Shaft for a 3,000 rpm servo motor with a holding brake; 15,000 a year. Stations in mm from the mounting face, forward positive.

- Gear hub: clamps on 6 h6, up to the tip at +21.6.
- Lip seal for 6 mm: lip at about +2.6, in gear grease.
- Front bearing, bore 7: −7.5 to −0.5, fixed both ways, with a 7 x 0.8 retaining ring ahead.
- Brake magnet: bore 9.5, −15.8 to −7.5, stationary.
- Brake hub: round bore 8 H6, −26.1 to −18.1.
- Rotor core: round bore 7.5 H6, −48.6 to −26.1, stopping on the hub.
- Rear bearing, bore 5: −53 to −49.
- Sensor rotor: bore 4, −70.8 to −54.8, bonded.

Hub, core and rear parts go on from behind. Loads: 120 N across at +10.8, 60 N rearward at the tip, 0.6 N m peak from the core, 0.36 N m from the brake.

The diameters fall from a 9 mm neck toward both ends, so each piece slides over smaller seats before it reaches its own. That shape also suits cold forming from wire, which leaves little to turn.

Steel 420 can be hardened where the seal lip runs and the gear hub clamps. All seats are ground.

Hub and core have plain bores, so interference carries their torque. The seats are 8.02 and 7.52 mm, each 0.02 over its bore, with tapered lead-ins. The neck's shoulder at −18.1 stops the hub. At 9 mm the neck clears the magnet by 0.25 mm all round.

The weakest section in bending is the 6 mm end at its step, +1.4: 120 × 9.4 / 21.2 = 53 MPa, low for this steel. The retaining-ring groove has a 6.7 mm root and sees 46 MPa. The tail is 3.98 mm, which leaves room for adhesive.

CAD program (FreeCAD, mm):

```python
"""Shaft. Z = 0 lies in the plane of the mounting face."""

import FreeCAD as App
import Part
from FreeCAD import Vector

LEAD_IN = 0.3                                   # chamfer on bores, seats and spigots
SLIP = 0.02                                     # play of a spigot, taken off the shaft
BEARING_PRESS = 0.005                           # seats of the inner rings, k5
SHAFT_D, X_TIP, TIP_CHAMFER = 6, 21.6, 0.4
FRONT_SEAT_D = 7
FRONT_BEARING_W = 7
X_FRONT_BEARING = -7.5
REAR_SEAT_D = 5
REAR_BEARING_W = 4
X_REAR_BEARING = -53
CLIP_GROOVE_D = 6.7
CLIP_GROOVE_W = 0.9
X_JOURNAL = 1.4
X_CLIP = X_FRONT_BEARING + FRONT_BEARING_W
FRONT_JOURNAL_D, REAR_JOURNAL_D = FRONT_SEAT_D + BEARING_PRESS, REAR_SEAT_D + BEARING_PRESS
HUB_BORE_D = 8
HUB_L = 8
X_HUB_END = -18.1
X_HUB = X_HUB_END - HUB_L
ROTOR_BORE_D, ROTOR_PRESS, SHAFT_NECK_D, REAR_SHOULDER_D, SEAT_TAPER = 7.5, 0.02, 9, 6.5, 1.5
ROTOR_SEAT_D, HUB_SEAT_D = ROTOR_BORE_D + ROTOR_PRESS, HUB_BORE_D + ROTOR_PRESS
RESOLVER_SEAT_D = 4
X_RESOLVER, X_TAIL, TAIL_D = -54.8, -70.5, RESOLVER_SEAT_D - SLIP
X_REAR_HUB = X_REAR_BEARING + REAR_BEARING_W


def half_section(points):
    """The face that is revolved, through (diameter, z)."""
    corners = [Vector(d / 2, 0, z) for d, z in points]
    return Part.Face(Part.makePolygon(corners + corners[:1]))


def step_up(small, large, x, way):
    """A shoulder of the shaft with its lead-in, met while going along way."""
    return [(small, x), (max(large - 2 * LEAD_IN, small + 0.1), x), (large, x + way * LEAD_IN)]


CLIP_GROOVE = [(FRONT_JOURNAL_D, X_CLIP + CLIP_GROOVE_W), (CLIP_GROOVE_D, X_CLIP + CLIP_GROOVE_W),
               (CLIP_GROOVE_D, X_CLIP), (FRONT_JOURNAL_D, X_CLIP)]
SHAFT_FRONT = [(SHAFT_D - 2 * TIP_CHAMFER, X_TIP), (SHAFT_D, X_TIP - TIP_CHAMFER), *step_up(SHAFT_D, FRONT_JOURNAL_D, X_JOURNAL, -1),
               *CLIP_GROOVE, (FRONT_JOURNAL_D, X_FRONT_BEARING), (SHAFT_NECK_D, X_FRONT_BEARING)]
SHAFT_REAR = [(TAIL_D - 2 * LEAD_IN, X_TAIL), (TAIL_D, X_TAIL + LEAD_IN), *step_up(TAIL_D, REAR_JOURNAL_D, X_RESOLVER, 1),
              (REAR_JOURNAL_D, X_REAR_HUB), (REAR_SHOULDER_D, X_REAR_HUB), (ROTOR_SEAT_D, X_REAR_HUB + SEAT_TAPER),
              (ROTOR_SEAT_D, X_HUB), (HUB_SEAT_D, X_HUB + SEAT_TAPER / 2), (HUB_SEAT_D, X_HUB_END), (SHAFT_NECK_D, X_HUB_END)]

profile = half_section([(0, X_TIP)] + SHAFT_FRONT + SHAFT_REAR[::-1] + [(0, X_TAIL)])
shaft = profile.revolve(Vector(0, 0, 0), Vector(0, 0, 1), 360)

result = shaft
Part.show(result)
```
